Please design the lid of a drone's slide-in battery. Owners grip the pack by its rear end and charge it outside the craft.

Datum: middle of the tray's front face, at the height of its side walls' rim; x left, y rearward, z up.

- Tray: 32.9 wide at the rim. The front 1.9 mm of its wall ends at z -1.3. Two screw posts end at z -1.2, at (±12.6, 5.0), for 1.4 mm screws with heads 2.7 across and 1.2 high.
- End cap: face at y 82.9, outside at y 84.1, with two windows 5.2 wide at x ±8, z -0.05 to 1.15.
- Cells: tops at z -1.8; they swell by nearly that much with age.
- Connector socket: opens forward, x -7.5 to 3.5, top at z -0.3. Its collar, equally high, spans x -8.7 to 4.7 and y 1.1 to 4.4.
- Micro-USB B socket, facing up, at (8.6, 10.8); charge lamp at (-9.1, 11.4).
- Tunnel in the craft: 33.3 wide at the roof, which is at z 1.4; it ends at y 76.7.

100,000 a year.

The tunnel leaves 1.4 mm above the rim, so the lid is a flat ABS plate of 1.1 mm, which keeps 0.3 mm of play. Nothing hangs below it over the cells, so they keep their full 1.8 mm for swelling.

Two tongues, 5 mm wide, slide into the end cap's windows and hold the rear. Only the front then needs screws. Their seats are sunk 1.3 mm, which puts the heads just below the surface, where they can't scrape the tunnel.

At the front a short skirt replaces the missing top of the tray's wall. It is cut away over the connector. The front edge slopes at 30° to lead the pack into the tunnel.

A mouth of 7.8 x 2.8 mm admits the charging plug, and a 1.8 mm hole shows the lamp. Both are hidden in the craft, so charging happens outside it.

A rib 0.5 mm high crosses the lid 79.4 mm from the front. It lies behind the tunnel's end, where it gives the fingers grip and touches nothing.

The part in FreeCAD (millimetres):

```python
"""Battery lid, in the craft's coordinates: the brief's datum lies at (0, -27.39, 44.8), and the axes point the same way."""

import math
import FreeCAD as App
import Part
from FreeCAD import Vector

WALL = 1.1
THIN = 1.0  # skirt, screw seats and the tray's floor
GAP = 0.1  # seams between mouldings
RUN = 0.2  # further room on each side of the connector
SMALL_SCREW = 1.4  # tapping screws
CLEAR = {SMALL_SCREW: 1.6}
HEAD_ROOM = {SMALL_SCREW: 3.0}
CELL = (30, 66, 9.5)  # 953066 pouch cell
SWELLING = 1.8  # room over the two cells, which thicken by 8 to 9 % as they age
PACK_X, PACK_Y0, PACK_Y1, PACK_Z0 = 16.25, -27.2, 55.4, 23  # its end stands out of the tail as a grip
PACK_Z1 = PACK_Z0 + THIN + 2 * CELL[2] + SWELLING + WALL
RAIL_RAMP = 30
PACK_SCREW = (12.6, -22.4)
PACK_BOARD_Y = -15.4
USB_X, USB_MOUTH = 8.6, (7.8, 2.8)  # Micro-USB B charging socket
CHARGE_LAMP_X, CHARGE_WINDOW = -9.1, 1.8
PLUG_X = -2
PLUG_W = 11


def slope(angle):
    return math.tan(math.radians(angle))


def box(x0, x1, y0, y1, r=0):
    return [(x0, y0, r), (x1, y0, r), (x1, y1, r), (x0, y1, r)]


def centred(w, h, r=0, at=(0, 0)):
    return box(at[0] - w / 2, at[0] + w / 2, at[1] - h / 2, at[1] + h / 2, r)


def flipped(corners):
    return [(-c[0], *c[1:]) for c in reversed(corners)]


def both_sides(corners):
    """The corners of the +x side, and their mirror images."""
    return [*corners, *flipped(corners)]


def bends(corners):
    """Each corner (x, y, radius) of an outline, with the directions into and out of it."""
    spots = [Vector(c[0], c[1], 0) for c in corners]
    for k, c in enumerate(corners):
        yield spots[k], (spots[k] - spots[k - 1]).normalize(), (spots[(k + 1) % len(spots)] - spots[k]).normalize(), c[2] if len(c) > 2 else 0


def inset(corners, by):
    """An anticlockwise outline moved inward."""
    moved = []
    for spot, a, b, r in bends(corners):
        spot = spot + Vector(-a.y - b.y, a.x + b.x, 0) * (by / (1 + a.dot(b)))
        r = r and r - math.copysign(1, a.cross(b).z) * by
        moved.append((spot.x, spot.y, r if r > 0.25 else 0))
    return moved


def outline(corners):
    """A face of lines and corner radii."""
    ends = []
    for spot, a, b, r in bends(corners):
        turn = math.acos(max(-1, min(1, a.dot(b))))
        reach = r * math.tan(turn / 2)
        middle = spot + (b - a).normalize() * (r * (1 / math.cos(turn / 2) - 1))
        ends.append((spot - a * reach, middle, spot + b * reach))
    edges = []
    for before, after in zip(ends, ends[1:] + ends[:1]):
        if (before[2] - before[0]).Length > 1e-6:
            edges.append(Part.Arc(*before).toShape())
        if (before[2] - after[0]).Length > 1e-6:
            edges.append(Part.LineSegment(before[2], after[0]).toShape())
    return Part.Face(Part.Wire(edges))


def prism(corners, z0, z1):
    """An outline at z0 extruded to z1."""
    face = outline(corners)
    face.translate(Vector(0, 0, z0))
    return face.extrude(Vector(0, 0, z1 - z0))


def posts(spots, d, z0, z1):
    """Round bosses of diameter d from z0 to z1."""
    return [Part.makeCylinder(d / 2, z1 - z0, Vector(s[0], s[1], z0)) for s in spots]


OVER = 70
LID_Z = PACK_Z1 - WALL
LID_SEAT = PACK_Z1 - 1.3
PACK_NOSE = 0.6
TONGUES, TONGUE_W = (-8, 8), 5
PORT = (PLUG_X - PLUG_W / 2 - GAP, PLUG_X + PLUG_W / 2 + GAP)
GRIP_RIBS = (52, 54.2)

x, y0, screws = PACK_X + 0.18, PACK_Y0 - 0.18, both_sides([PACK_SCREW])
plan = [(-x, y0, 2), (x, y0, 2), (x, PACK_Y1), (-x, PACK_Y1)]

# The skirt round the nose, and the plate with its tongues
part = prism(plan, LID_SEAT - THIN, LID_Z)
part = part.cut(prism(inset(plan, THIN), LID_SEAT - THIN, LID_Z))
part = part.cut(prism(box(-OVER, OVER, PACK_Y0 + 1.7 - GAP / 2, OVER), LID_SEAT - THIN, LID_Z))
part = part.cut(prism(box(PORT[0] - RUN, PORT[1] + RUN, y0 - 1, 0), LID_SEAT - THIN, LID_Z))
part = part.fuse(prism(plan, LID_Z, PACK_Z1))
for at in TONGUES:
    part = part.fuse(prism(box(at - TONGUE_W / 2, at + TONGUE_W / 2, PACK_Y1 - 1, PACK_Y1 + 1.2), LID_Z, PACK_Z1))
part = part.removeSplitter()
nose = [
    Vector(-OVER, y0 - 1, PACK_Z1 - PACK_NOSE / 2 - slope(RAIL_RAMP)),
    Vector(-OVER, y0 + PACK_NOSE / 2 / slope(RAIL_RAMP) + 1, PACK_Z1 + slope(RAIL_RAMP)),
    Vector(-OVER, y0 - 1, PACK_Z1 + 1),
]
part = part.cut(Part.Face(Part.makePolygon(nose + nose[:1])).extrude(Vector(2 * OVER, 0, 0)))
part = part.fuse(prism(centred(2 * x - 8, 0.9, 0.4, (0, GRIP_RIBS[0])), PACK_Z1, PACK_Z1 + 0.5))
part = part.fuse(posts(screws, HEAD_ROOM[SMALL_SCREW] + 2, LID_SEAT - THIN, LID_Z)).removeSplitter()
part = part.cut(posts(screws, HEAD_ROOM[SMALL_SCREW], LID_SEAT, PACK_Z1))
part = part.cut(posts(screws, CLEAR[SMALL_SCREW], LID_SEAT - THIN, LID_SEAT))
# The charging socket's mouth, and the window over the charge lamp
part = part.cut(prism(centred(*USB_MOUTH, 1.2, (USB_X, PACK_BOARD_Y - 1.2)), LID_Z, PACK_Z1))
part = part.cut(posts([(CHARGE_LAMP_X, PACK_BOARD_Y - 0.6)], CHARGE_WINDOW, LID_Z, PACK_Z1))

result = part.removeSplitter()
Part.show(result)
```
